A steel caster stem, 8 mm thick, must turn freely and slide 10 mm in the plastic housing of a robot mower. Design the bearing between them. Zero is the top of the steel washer (16 mm across) that carries the housing's weight on the caster; heights go up.

The housing offers a blind round socket, 14.3 mm wide at height 3, narrowing by 0.55° a side, and 35 deep. Two screw bosses for 2.9 mm screws end at the same height, 24 mm to each side of the axis. With the wheel on the ground, a clip on the stem stands at 30.4. It must land on your part after the 10 mm drop.

At height 0 the stem brings in 70 N sideways and a tilting moment of 5.5 N m. There is no grease, and grit and water get in. 60,000 a year.

Without grease, and with grit about, the steel needs a slippery partner that water doesn't swell. Acetal is that, and it moulds in a simple two-plate tool.

The clip sets the length: it stands at 30.4 and may fall 10, so the bush ends at 20.4. Each end carries its load over about 5 mm of the 8 mm stem, so the two forces act 15.4 apart, the lower one at height 2.5. The moment there is 5500 + 70 × 2.5 = 5675 N mm. It gives 5675 / 15.4 = 370 N at the top and, with the 70 N, 440 N at the bottom. That is 440 / (5 × 8) = 11 MPa, which acetal bears easily.

Two core pins meet halfway up the bore. It is 8.1 mm there and opens to 8.3 at both ends, so the pins draw and the stem has play for dirt.

The barrel starts at 14.2 mm and tapers like its socket, which takes the side load. A 3 mm flange, widest round the bore and narrow at its two screw holes, fills the space between washer and bosses.

The part in CadQuery (millimetres):

```python
"""Caster bush. Heights count from the ground: the brief's zero, the washer's top, lies at z = 85.6."""

from math import radians, tan
import cadquery as cq

STEM_D = 8
BUSH_Z = (85.6, 106)
BUSH_SCREW = 24

low, top = BUSH_Z
middle = (low + top) / 2
draft = tan(radians(0.55))

flange = (
    cq.Workplane("XY", origin=(0, 0, low))
    .polyline([(-4, -BUSH_SCREW - 4.5), (4, -BUSH_SCREW - 4.5), (11, 0), (4, BUSH_SCREW + 4.5), (-4, BUSH_SCREW + 4.5), (-11, 0)])
    .close()
    .extrude(3)
    .edges("|Z")
    .fillet(3)
)

boss_r = 14.2 / 2
boss = (
    cq.Workplane("XZ")
    .polyline([(0, low + 3), (boss_r, low + 3), (boss_r - (top - low - 3) * draft, top), (0, top)])
    .close()
    .revolve(360, (0, 0), (0, 1))
)

# The stem's bore is narrowest at mid-height and widens toward both ends.
bore_r = (STEM_D + 0.1) / 2
mouth_r = bore_r + (top - middle) * draft
bore = (
    cq.Workplane("XZ")
    .polyline([(0, low), (mouth_r, low), (bore_r, middle), (mouth_r, top), (0, top)])
    .close()
    .revolve(360, (0, 0), (0, 1))
)

screw_holes = (
    cq.Workplane("XY", origin=(0, 0, low))
    .pushPoints([(0, -BUSH_SCREW), (0, BUSH_SCREW)])
    .circle(3.2 / 2)
    .extrude(3)
)

result = flange.union(boss).cut(bore).cut(screw_holes)
```
